The power transistors on a robot joint's drive board need a path for their heat down to the motor's metal shell. 1,800 such paths are needed a year.

The datum is the shell's rear face, z = 0, with x = y = 0 on the joint axis.

- Shell: flat, with two M3 threads, 6.5 mm deep, at x = ±6, y = 40.5. The screws are M3 x 30.
- Drive board: underside at z = 29. The hot area lies within x = ±10 and y = 20 to 37. A 1.5 mm insulating pad of 3 W/mK goes between and should be squeezed by 0.3 mm.
- In the way: a brake of 36 mm radius up to z = 14; a sensor board of 36.5 mm radius, z = 20.5 to 22.1; a turning ring of 17.5 mm radius above that.
- Way in: the motor, with this part already on it, slides into the joint's housing through a bore of 46 mm radius.
- No screw head may touch the drive board.

The heat has to go round the edge of the sensor board, so the part is an upside-down L: a leg on the shell and an arm over the board. It is a length of 6061 flat bar, drilled from the top, turned over and stepped.

The leg runs from y = 37 to 44.5, 0.5 mm clear of the sensor board and 1 mm clear of the brake. Its outer corners lie at 45.7 mm radius, 0.3 mm inside the housing's bore. The screw holes' play could use that up, so the block is pressed toward the joint axis while its screws are tightened. The arm's underside is at z = 23.1, 1 mm above that board, and its tip at y = 19 clears the turning ring by 1.5 mm. The top is at z = 27.8, which squeezes the pad to 1.2 mm.

The block is 21 mm wide, so the pad covers 21 × 18 = 378 mm². Through it each watt costs 0.0012 / (3 × 0.000378) = 1.1 K.

Both screws run down the leg, with their heads sunk 3.2 mm, below the top. That leaves 5.4 mm in the shell, 5 mm of it in full thread.

CAD program (build123d, mm):

```python
"""Large heat block. Stands on the motor shell, reaches over the encoder board, and leads the bridge's heat to the housing.
Heights here count from the joint's output end: the shell's rear face, the brief's z = 0, is at z = 89."""

from types import SimpleNamespace
from build123d import *

CLEARANCE = {2: 2.4, 3: 3.4, 4: 4.5, 5: 5.5, 6: 6.6}
HEAD = {2: 3.8, 3: 5.5, 4: 7, 5: 8.5, 6: 10}
COUNTERBORE = {2: 4.3, 3: 6, 4: 7.5}
LARGE = SimpleNamespace(
    name="Large",
    r=60, mouth=16, branch_r=58.5, branch_z=80, branch_face=71, blend=(5.4, 10, 23), seam=33.5, seam_slope=0.44,
    ring=6, shoulder=54.5, light_out=(55.5, 61), light_in=(46.5, 64), crown=66.5, cap_slope=0.16,
    wall=4, link_wall=4.6, flange=8, pilot_r=30, bolt_r=40, coupling_screw=(5, 16), link_screw=(6, 20), dowel=(4, 16),
    socket_r=46, neck_r=54.5, spline_z=15, radial_screw=(5, 10), output_screw=(4, 20), output_screws=16, housing_screw=(4, 25), module_screw=(3, 30),
    gear_r=55, gear_bolt_r=51, spline_r=42.5, spline_bolt_r=38.5, spline=9, pitch_r=31.3, race=(34, 44), race_width=21, hat=3, hat_r=40,
    ledge=7, ledge_hole=4.9, module_pin=(6, 4), post_flats=6, spline_screw=(3, 10), notch_x=32,
    stator_r=42.5, air_gap_r=31.5, stator=30, end_turns=4, coils=18,
    shell_r=46, rear_wall=5, shaft_r=15, bearing_r=21, seal_r=20, brake_r=36, brake_bolt_r=32.5,
    end_r=13, tube_r=10.5, tube_end_r=9.5, tube_bearing_r=13.5, cable_r=7, lead=3, trunk=2.8,
)
SMALL = SimpleNamespace(
    name="Small",
    r=50, mouth=13, branch_r=48, branch_z=64, branch_face=63, blend=(3, 10, 16), seam=29, seam_slope=0.5,
    ring=4.5, shoulder=52, light_out=(40, 62.5), light_in=(32, 63.5), crown=64.5, cap_slope=0.11,
    wall=3.5, link_wall=4, flange=7, pilot_r=21, bolt_r=29, coupling_screw=(4, 12), link_screw=(4, 20), dowel=(3, 12),
    socket_r=36, neck_r=45, spline_z=11.5, radial_screw=(4, 10), output_screw=(3, 16), output_screws=8, housing_screw=(3, 25), module_screw=(3, 25),
    gear_r=40, gear_bolt_r=37, spline_r=30, spline_bolt_r=27, spline=6.5, pitch_r=21.9, race=(24, 31.5), race_width=16.5, hat=2.5, hat_r=29,
    ledge=6, ledge_hole=4, module_pin=(5, 3), post_flats=5.5, spline_screw=(2, 8), notch_x=26,
    stator_r=30, air_gap_r=19.5, stator=26, end_turns=4, coils=12,
    shell_r=33.5, rear_wall=6, shaft_r=12.5, bearing_r=18.5, seal_r=17.5, brake_r=29, brake_bolt_r=24.5,
    end_r=11, tube_r=9, tube_end_r=8.3, tube_bearing_r=11.5, cable_r=6, lead=1.8, trunk=2.2,
)
SLIDE_RING = 1
SOCKET_WALL = 2
PLATE = 3
SHELL_FLANGE = 4
BEARING = 7
SEAL = 4
SPRING = 1.2
BRAKE = 14
FLAT_PLAY = 0.07  # on each flat of a rotor shaft, in the wave generator and in the brake disc
CAM_RECESS = 1.2
CAM_GROOVE = (0.4, 0.7)
POST = 55
SPACER = 6
BOARD = 1.6
FLAT = 0.7
FLANGE_HUB = 7
TUBE_BEARING = 4
CODE_RING = (10.5, 17.5, 1.5)
CHIP = 0.9
READ_GAP = 0.4
BOARD_SHIM, RING_SHIM, RING_HUB = 0.5, 1, (4, 0.6)  # the shims that set the two reading gaps, at mid range; height and floor of the output ring's hub
RIB_DEPTH = 4.4
RIB_PLAY = 0.4
HEAT_BLOCK, HEAT_BLOCK_Y, HEAT_PAD, PAD_SQUEEZE = 21, (19, 37, 44.5), 1.5, 0.3  # its width; its tip, and the two faces of its leg
BLOCK_SCREW = (3, 30)
BLOCK_SCREW_AT = [(-6, 40.5), (6, 40.5)]
BLOCK_SCREW_SUNK = 3.2
PLUG_Z = 2.5
NOTCH_SOCKETS = (16.5, 1, -11.7, -20.7)  # y of those along the notch: motor, onward power, onward bus, brake
SENSOR_NOTCH = (12, 9)
DOWEL_ANGLE = 15
for J in (LARGE, SMALL):  # the stack, from the output to the cap
    J.bore_r = J.r - J.wall
    J.band_top = J.mouth - SLIDE_RING
    J.radial_z, J.radial_seat = J.ring + HEAD[J.radial_screw[0]] / 2 + 0.1, J.socket_r + SOCKET_WALL
    J.radial_angles = [DOWEL_ANGLE + n * 360 / J.output_screws for n in range(J.output_screws) if n % 4]
    J.output_angles = [DOWEL_ANGLE + (n + 0.5) * 360 / J.output_screws for n in range(J.output_screws)]
    J.race_z = J.spline_z + J.spline
    J.hat_z = J.race_z + 1 + J.race_width
    J.plate_z, J.hat_pilot_r = J.hat_z + J.hat, J.race[1] + 2.5
    J.shell_z = J.plate_z + PLATE
    J.ledge_z = J.shell_z + SHELL_FLANGE
    J.ledge_top = J.ledge_z + J.ledge
    J.stator_z = J.shell_z + 1
    J.core = (J.stator_z + J.end_turns, J.stator_z + J.stator - J.end_turns)
    J.rear_z = J.stator_z + J.stator + 1
    J.brake_z = J.rear_z + J.rear_wall
    J.brake_top = J.brake_z + BRAKE
    J.hub_r, J.hub_top = J.bearing_r + 2.5, J.rear_z + BEARING + SPRING + 1.5
    J.seal_z = J.shell_z - BEARING - 3 - SEAL
    J.shaft_bore_r, J.cam_seat_r, J.magnet_seat_r = J.tube_r + 1, J.shaft_r - 1, J.shaft_r + 1.5
    J.flat_r, J.flat_z = J.shaft_r - 0.5 - FLAT - FLAT_PLAY, J.hub_top + 0.5
    J.nose_z, J.inner_seal_r = J.spline_z - SEAL + 0.6, J.end_r + 4
    J.encoder_board_z = J.brake_top + BOARD_SHIM + SPACER
    J.motor_ring_z, J.output_ring_z = J.encoder_board_z - CHIP - READ_GAP - CODE_RING[2], J.encoder_board_z + BOARD + CHIP + READ_GAP
    J.tube_bearing_z = J.motor_ring_z - 0.3 - TUBE_BEARING
    J.encoder_hub_z, J.encoder_top = J.tube_bearing_z - 3.2, J.output_ring_z + RING_HUB[0]
    J.drive_board_z = J.ledge_top + POST
    J.light_board_z = J.drive_board_z + BOARD + SPACER
    J.tower_z = J.light_board_z + BOARD
    J.board_r = J.bore_r - 3
    J.link_flange, J.head_seat_r = J.flange + 2, J.bolt_r + HEAD[J.link_screw[0]] / 2 + 1
    J.cam_z, J.cam_top, J.cam_flat_r = J.spline_z + 0.7, J.race_z - 0.5, J.end_r + 0.25 - FLAT_PLAY
    J.cam_hub_z, J.cam_groove_r = J.cam_z + CAM_RECESS, J.cam_seat_r - CAM_GROOVE[0]
    J.step_r = J.stator_r - 1.5
    J.tube_seat_r, J.tube_z, J.tube_top = J.tube_r - 0.5, J.ring - FLANGE_HUB + 2, J.encoder_top - RING_HUB[1] - RING_SHIM
    J.rib_r = J.bore_r - RIB_PLAY - RIB_DEPTH
    J.sensor_r, J.sensor_notch_r = J.brake_bolt_r + 2, J.board_r - SENSOR_NOTCH[1]
    J.lamp_bore_r = J.gear_bolt_r - 6
    J.riser_r, J.plug_z = J.shell_r + 4 + J.lead * 5 / 3, J.drive_board_z + BOARD + PLUG_Z
    J.motor_socket, J.branch_power, J.branch_bus, J.brake_socket = [(J.notch_x - 1, y) for y in NOTCH_SOCKETS]


def chamfered(corners):
    """A half section (r, z) in which each corner with a third number is broken by that much."""
    points = []
    for before, corner, after in zip(corners[-1:] + corners, corners, corners[1:] + corners[:1]):
        here = Vector(*corner[:2])
        if len(corner) == 2:
            points.append(corner)
        else:
            ends = [here + (Vector(*other[:2]) - here).normalized() * corner[2] for other in (before, after)]
            points += [(round(p.X, 3), round(p.Y, 3)) for p in ends]
    return points


def half_section(corners):
    with BuildSketch(Plane.XZ, mode=Mode.PRIVATE) as sketch:
        with BuildLine():
            Polyline(*dict.fromkeys(chamfered(corners)), close=True)
        make_face()
    return sketch.sketch


def counterbored(d, sunk, depth):
    wide, narrow = COUNTERBORE[d] / 2, CLEARANCE[d] / 2
    return Solid.revolve(half_section([(0, 1), (0, -depth), (narrow, -depth), (narrow, -sunk), (wide, -sunk), (wide, 1)]).face(), 360, Axis.Z)


def at(places, tool):
    return [tool.moved(place) for place in places]


def block_screws(z):
    return [Pos(x, y, z) for x, y in BLOCK_SCREW_AT]


BLOCK_TOP, BLOCK_ARM_Z = LARGE.drive_board_z - HEAT_PAD + PAD_SQUEEZE, LARGE.encoder_board_z + BOARD + 1

tip, inner, outer = HEAT_BLOCK_Y
with BuildPart() as part:
    with BuildSketch(Plane.YZ):
        Polygon((inner, LARGE.brake_z), (outer, LARGE.brake_z), (outer, BLOCK_TOP), (tip, BLOCK_TOP), (tip, BLOCK_ARM_Z), (inner, BLOCK_ARM_Z), align=None)
    extrude(amount=HEAT_BLOCK / 2, both=True)
    add(at(block_screws(BLOCK_TOP), counterbored(BLOCK_SCREW[0], BLOCK_SCREW_SUNK, BLOCK_SCREW[1])), mode=Mode.SUBTRACT)

result = part.part
```
